- Fastest pinion on a pin in a small servo: 3,500 rpm, 0.035 N m at stall.
- It turns on a fixed 1.99 mm pin and runs on a bush flange, which is the datum for the heights below.
- It carries its driving wheel: bore 3.5 mm, 1 mm wide, at 0.1 to 1.1.
- It drives a wheel of 49 teeth, module 0.3, 20°, shift −0.4, 9.0 mm away, face at 1.55 to 2.85.
- Another gear on the same pin, at a different speed, rests on its upper end at 3.3.
- Lubrication: grease, packed once.
- Needed: 20,000 a year. The finest hob in the shop is module 0.3.

Eleven teeth of module 0.3 follow from the 9.0 mm centres. The outward shift of 0.4 avoids undercut, which matters here: the root circle is 2.8 mm and leaves only 0.38 mm of steel round the bore.

That bore is 2.03 mm, so the pinion has 0.04 mm of play on its pin. At 3,500 rpm a freer fit keeps a film of grease and wastes less of the small torque.

Case-hardening steel is turned and reamed in one holding, hobbed, hardened and blackened. The lowest 1.1 mm of the teeth is ground to a 3.525 mm stub. Its lands press into the carried wheel with 0.025 mm of interference, an estimated 300 N mm against the 35 that stall asks. The press closes the thin-walled bore by an estimated 0.01 to 0.02 mm, so the bore is honed back to 2.03 mm before the pair goes on its pin.

The other 2.2 mm stays as teeth, reaching 0.45 mm past the driven wheel on each side. The stub's end stands 0.1 mm below the wheel, so the wheel itself never rubs.

CAD program (FreeCAD, mm):

```python
"""First pinion."""

import math
import FreeCAD as App
import Part
from FreeCAD import Vector

SHIFT, BACKLASH, PRESSURE_ANGLE, ROOT_ROUND = 0.4, 0.01, 20, 0.5
FIRST_PINION = (0.3, 11, SHIFT, BACKLASH)  # module, teeth, shift, backlash


def tip_d(gear):
    m, z, shift, _ = gear
    return m * (z + 2 + 2 * shift)


PIN_BORE = 2
RUNNING_PLAY = 0.03
METAL_PRESS = 0.025
BREAK = 0.1
FACE_GAP = 0.45  # between gears that overlap without meshing: three times their end float
FIRST_SEAT_D = 3.5
FIRST_STUB_L = 1.1
SECOND_WHEEL_B = 1.3
FIRST_BORE = PIN_BORE + RUNNING_PLAY  # the fastest gear runs freer
FIRST_PINION_B = SECOND_WHEEL_B + 2 * FACE_GAP


def polar(radius, angle):
    return Vector(radius * math.cos(angle), radius * math.sin(angle), 0)


def round_edges(shape, d):
    return [e for e in shape.Edges if isinstance(e.Curve, Part.Circle) and len(e.Vertexes) == 1 and math.isclose(e.Curve.Radius, d / 2, abs_tol=1e-6)]


def teeth_outline(gear):
    """Spur teeth with round roots, one of them on +x."""
    # each involute flank is drawn as one arc through three of its points
    m, z, shift, backlash = gear
    pressure = math.radians(PRESSURE_ANGLE)
    pitch_r, tip_r = m * z / 2, tip_d(gear) / 2
    base_r, root_r = pitch_r * math.cos(pressure), tip_r - 2.25 * m
    flank_r = max(base_r, root_r + ROOT_ROUND * m)
    middle_r = 0.6 * flank_r + 0.4 * tip_r
    thickness = m * (math.pi / 2 + 2 * shift * math.tan(pressure)) - backlash

    def half(r):
        roll = math.acos(base_r / r)
        return thickness / (2 * pitch_r) + math.tan(pressure) - pressure - math.tan(roll) + roll

    edges, step = [], 2 * math.pi / z
    for middle in (k * step for k in range(z)):
        rising = [polar(r, middle - half(r)) for r in (flank_r, middle_r, tip_r)]
        falling = [polar(r, middle + half(r)) for r in (tip_r, middle_r, flank_r)]
        edges.append(Part.Arc(*rising).toShape())
        edges.append(Part.Arc(rising[-1], polar(tip_r, middle), falling[0]).toShape())
        edges.append(Part.Arc(*falling).toShape())
        edges.append(Part.Arc(falling[-1], polar(root_r, middle + step / 2), polar(flank_r, middle + step - half(flank_r))).toShape())
    return Part.Face(Part.Wire(edges))


gear = FIRST_PINION
stub_d = FIRST_SEAT_D + METAL_PRESS
stub_l = FIRST_STUB_L
width = FIRST_PINION_B
bore = FIRST_BORE

stub_r = stub_d / 2
pinion = teeth_outline(gear).extrude(Vector(0, 0, stub_l + width))

# the teeth are turned down to the stub
turned = Part.makeCylinder(tip_d(gear), stub_l)
turned = turned.cut(Part.makeCone(stub_r - BREAK, stub_r, BREAK))
turned = turned.cut(Part.makeCylinder(stub_r, stub_l - BREAK, Vector(0, 0, BREAK)))
# the seam goes to -x, where there is a gap between teeth
turned.rotate(Vector(0, 0, 0), Vector(0, 0, 1), 180)
pinion = pinion.cut(turned)

pinion = pinion.cut(Part.makeCylinder(bore / 2, stub_l + width + 2, Vector(0, 0, -1)))
pinion = pinion.makeChamfer(BREAK, round_edges(pinion, bore))

result = pinion
Part.show(result)
```
